Design the wheel-side half of a toy robot's gearbox. Datum: output axis at the joint face; X to the motor, Z to the wheel, millimetres.

- The case below offers pegs, 1.4 across and 2.2 high, at (−8.7, ±8.7), and pilot holes for 2 x 12 tapping screws (head 3.8 across, 1.7 high) at (22.9, ±4.9).
- Flat mounting face at Z 9.25 around 3.2 holes at (20.8, ±8.8); sides Y ±11.25; motor end X 25.8.
- Output shaft 5.5 across, up to 30 N sideways here.
- Steel pin 2 across at X 11.17, ending at Z 10.2.
- Gears on both axes end at Z 7.5; largest radius 9.3.
- Wheel hub 8.6 across from Z 10; around it, 5 mm outside the face is free.
- Motor along X: can 20 across, flats 15 apart, face X 25.9, boss 6 across. Its shaft carries a pinion 5.3 across, with a hub 4 across that ends at X 21.9.
- Motor strap: window 5.6 wide, near edge X 30.5 when slack.
- Yearly need: 6,000.

The cover has to locate a shaft, a pin and half a motor, so it is moulded in ABS, with 1.4 mm walls and 0.6° draft.

The shaft runs in a 5.66 mm bore, 1.6 mm long. At 30 N that is 30/(5.5 x 1.6) = 3.4 MPa, acceptable with grease. Bosses on both axes end at Z 7.65 and leave the gears 0.15 mm of float.

The pin ends beyond the outer face, so its blind seat rises through the wall in a small capped boss, 2.25 mm proud. That stays inside the free 5 mm and keeps the pin captive.

Screw heads sit in counterbores down to Z 7, below the mounting face. The pegs press into hexagonal holes, 1.3 mm across flats. Six flats crush more gently than a tight round hole, though the first samples should be checked for cracks.

Half the motor's cradle, with one flat and half of a 6.1 mm bore for its boss, completes the seat. A ramped lug at X 30 takes the strap.

The model, in OpenSCAD:

```openscad
// Gearbox cover.

$fn = 96;
eps = 0.01;

DRAFT = 0.6;
M3_HOLE = 3.2;
BEARING_PLAY = 0.1;
PLAY = 0.2;
BOX_REAR = -11.2;
BOX_FRONT = 25.8;
BOX_HIGH = 22.5;
BOX_WIDE = 18.5;
BOX_WALL = 1.4;
BOX_FACE = BOX_WIDE / 2;
BOX_FLOOR = BOX_FACE - BOX_WALL;
CRADLE_END = 37;
CRADLE_D = 22.3;
CRADLE_FLATS = 17.5;
LUG_X = 30;
LUG_LONG = 4.5;
LUG_WIDE = 5;
LUG_HIGH = 1.8;
MOUNT_X = 20.8;
MOUNT_PITCH = 17.6;
MOUNT_HOLES = [for (k = [-1, 1]) [MOUNT_X, k * MOUNT_PITCH / 2]];
BOX_SCREWS = [[22.9, -4.9], [22.9, 4.9]];
SCREW_SEAT = 7;
PEGS = [[-8.7, -8.7], [-8.7, 8.7]];  // pressed into hexagonal holes in the cover, they keep the tail shut
PEG_D = 1.4;
PEG_CRUSH = 0.1;
MOTOR_D = 20;
MOTOR_FLATS = 15;
MOTOR_BOSS = 6;
MODULE = 0.5;
AXLE_PLAY = 0.16;  // of the output shaft in case, cover and idler, where shaft and bore are both moulded
CROWN_PINION = 9;
IDLER_TEETH = 36;
PIN_X = MODULE * (CROWN_PINION + IDLER_TEETH) / 2 - AXLE_PLAY / 2;  // set close, since the teeth push the gears apart through their play
PIN_D = 2;
PIN_LONG = 18;
PIN_Z = -7.8;
STACK_TOP = 7.5;
FLOAT = 0.15;
AXLE_D = 5.5;

LEAN = BOX_WIDE * tan(DRAFT);  // of a drafted end wall, over the height BOX_WIDE

// A round bar along X with flats above and below.
module double_d(diameter, flats, start, length) {
    translate([start, 0, 0])
        rotate([90, 0, 90])
            linear_extrude(length)
                intersection() {
                    circle(d = diameter, $fn = 192);
                    square([2 * diameter, flats], center = true);
                }
}

// Extrudes an outline in X and Z to the given width, centred on Y.
module side_profile(points, width) {
    rotate([90, 0, 0])
        linear_extrude(width, center = true)
            polygon(points);
}

// Extrudes a convex outline upward, with drafted walls.
module drafted(height) {
    hull() {
        linear_extrude(eps) children();
        translate([0, 0, height - eps])
            linear_extrude(eps)
                offset(delta = -height * tan(DRAFT)) children();
    }
}

// A rectangle from start to end along X, with its rear corners rounded.
module round_tail(start, end, width, r) {
    hull() {
        for (k = [-1, 1])
            translate([start + r, k * (width / 2 - r)]) circle(r);
        translate([end - 1, -width / 2]) square([1, width]);
    }
}

// The holes that drafted pins leave, upward (way 1) or downward (-1); the diameter is that of their far end.
module cored_holes(points, diameter, depth, way, z = 0) {
    r = diameter / 2;
    for (p = points)
        translate([p[0], p[1], z])
            rotate([way < 0 ? 180 : 0, 0, 0])
                translate([0, 0, -eps])
                    cylinder(h = depth + eps, r1 = r + (depth + eps) * tan(DRAFT), r2 = r);
}

// The room for the motor's can, from the end wall of the gearbox.
module motor_seat(length) {
    end = BOX_FRONT + length;
    intersection() {
        double_d(MOTOR_D + PLAY, MOTOR_FLATS + PLAY, BOX_FRONT - eps, length + eps);
        side_profile(
            [[BOX_FRONT, -eps], [end, -eps], [end, BOX_WIDE], [BOX_FRONT + LEAN, BOX_WIDE]],
            2 * CRADLE_D
        );
    }
}

module cradle() {
    start = BOX_FRONT - 1;
    intersection() {
        double_d(CRADLE_D, CRADLE_FLATS, start, CRADLE_END - BOX_FRONT + 2);
        side_profile(
            [[start, 0], [CRADLE_END, 0], [CRADLE_END - LEAN, BOX_WIDE], [start, BOX_WIDE]],
            2 * CRADLE_D
        );
    }
}

module box() {
    drafted(BOX_FACE) round_tail(BOX_REAR, BOX_FRONT, BOX_HIGH, 4);
}

// The room for the gears, narrower in front, between the shoulders.
module room() {
    side = BOX_HIGH / 2 - BOX_WALL;
    shoulder = [[18.2, side + 1], [18.2, 6.9], [21.8, 4.7], [21.8, side + 1]];
    shoulder_high = BOX_FLOOR + 3 * eps;
    difference() {
        translate([0, 0, -eps])
            drafted(BOX_FLOOR + eps)
                round_tail(BOX_REAR + BOX_WALL, 20, 2 * side, 8.5);
        for (k = [-1, 1])
            hull()
                for (p = shoulder)
                    translate([p[0], k * p[1], -2 * eps])
                        cylinder(h = shoulder_high, r1 = 0, r2 = shoulder_high * tan(DRAFT));
    }
}

// room for the pinion's hub
module hub_room() {
    translate([BOX_FRONT - BOX_WALL - 3, 0, -eps])
        drafted(6 + eps)
            square([6, MOTOR_BOSS], center = true);
}

// centres the motor by its bearing boss
module boss_seat() {
    translate([BOX_FRONT - 1.8, 0, 0])
        rotate([0, 90, 0])
            cylinder(h = 3.6, d = MOTOR_BOSS + BEARING_PLAY);
}

// lug for the strap, with a ramp
module lug() {
    lug_z = CRADLE_FLATS / 2;
    side_profile(
        [
            [LUG_X, lug_z - eps],
            [LUG_X + LUG_LONG, lug_z - eps],
            [LUG_X + LUG_LONG, lug_z],
            [LUG_X + LUG_LONG - 3, lug_z + LUG_HIGH],
            [LUG_X, lug_z + LUG_HIGH]
        ],
        LUG_WIDE
    );
}

// tail eye
module eye() {
    translate([BOX_REAR - 2.3, 0, 0])
        linear_extrude(BOX_WALL)
            difference() {
                offset(r = 0.4) offset(delta = -0.4) square([5.6, 5.4], center = true);
                circle(1.3);
            }
}

// What case and cover share, from the joint face up.
module half_shell() {
    difference() {
        union() {
            difference() {
                union() {
                    cradle();
                    box();
                }
                room();
                hub_room();
                motor_seat(15);
                boss_seat();
            }
            lug();
            eye();
        }
        cored_holes(MOUNT_HOLES, M3_HOLE, BOX_FACE + eps, 1);
        // cores out the corners
        cored_holes([for (p = MOUNT_HOLES) [BOX_FRONT - 1.7, p[1]]], 1.3, BOX_FLOOR - 0.5, 1);
    }
}

pin_top = PIN_Z + PIN_LONG + FLOAT;

module axle_boss() {
    translate([0, 0, STACK_TOP + FLOAT]) cylinder(h = 1, r = 4);
}

module pin_boss() {
    translate([PIN_X, 0, STACK_TOP + FLOAT]) cylinder(h = pin_top + 1 - STACK_TOP, r = 2.1);
}

module axle_hole() {
    cylinder(h = BOX_WIDE, d = AXLE_D + AXLE_PLAY);
}

module pin_hole() {
    translate([PIN_X, 0, 0]) cylinder(h = pin_top, d = PIN_D);
}

module peg_holes() {
    for (p = PEGS)
        translate([p[0], p[1], -eps])
            cylinder(h = 2.6 + eps, d = (PEG_D - PEG_CRUSH) / cos(30), $fn = 6);
}

module cover() {
    difference() {
        union() {
            half_shell();
            axle_boss();
            pin_boss();
        }
        axle_hole();
        pin_hole();
        cored_holes(BOX_SCREWS, 2.1, SCREW_SEAT + eps, 1);
        cored_holes(BOX_SCREWS, 4, BOX_FACE - SCREW_SEAT, -1, z = BOX_FACE);
        peg_holes();
    }
}

cover();
```
